- Closes one end of a glued magnet stack on a motor's rotor and gives the balancer something to drill away.
- Shaft: 15.03 mm seat, 3.3 mm long, ending at a shoulder 18.4 mm across. The last 1 mm before the shoulder is undercut to 14.7 mm and gives no grip.
- Magnets: rings 23.8 mm across, ending 0.1 mm inside that shoulder. They are brittle and must not be pressed.
- A cord band is wound over the magnets and 2.5 mm onto this part, at the same diameter.
- The stator's bore is 25 mm.
- Must not draw the magnets' field round their ends.
- Held by its fit alone at 4500 rpm and through a 130 °C oven cure.
- 6,000 a year; either face may go first.

Steel this close to the magnets would short part of their field, so the plate has to be non-magnetic. Brass C360 is, and it is heavy, so a shallow drilling corrects a useful amount of imbalance. It turns quickly from 25 mm bar.

The bore is reamed to 15 mm, 0.03 mm tight on the seat, and the plate is pressed on until it meets the steel shoulder. The 0.1 mm gap then keeps the force off the magnets.

The outside is 23.8 mm, level with the rings, so the band runs over without a step. At 3 mm thick it carries the band's 2.5 mm with 0.5 mm to spare, and fits the 3.3 mm seat. Both ends of the bore have the same 0.3 mm chamfer, so it can't be fitted the wrong way round.

The model, in CadQuery:

```python
"""End plate. It guards the magnets' ends and is drilled to balance the rotor."""

import cadquery as cq

EDGE = 0.3
PLATE_BORE_D = 15
MAGNET_D = 23.8
PLATE_D, PLATE_T = MAGNET_D, 3

plate = (
    cq.Workplane("XY")
    .circle(PLATE_D / 2)
    .circle(PLATE_BORE_D / 2)
    .extrude(PLATE_T)
    .edges(cq.selectors.RadiusNthSelector(0))
    .chamfer(EDGE)
)

result = plate
```
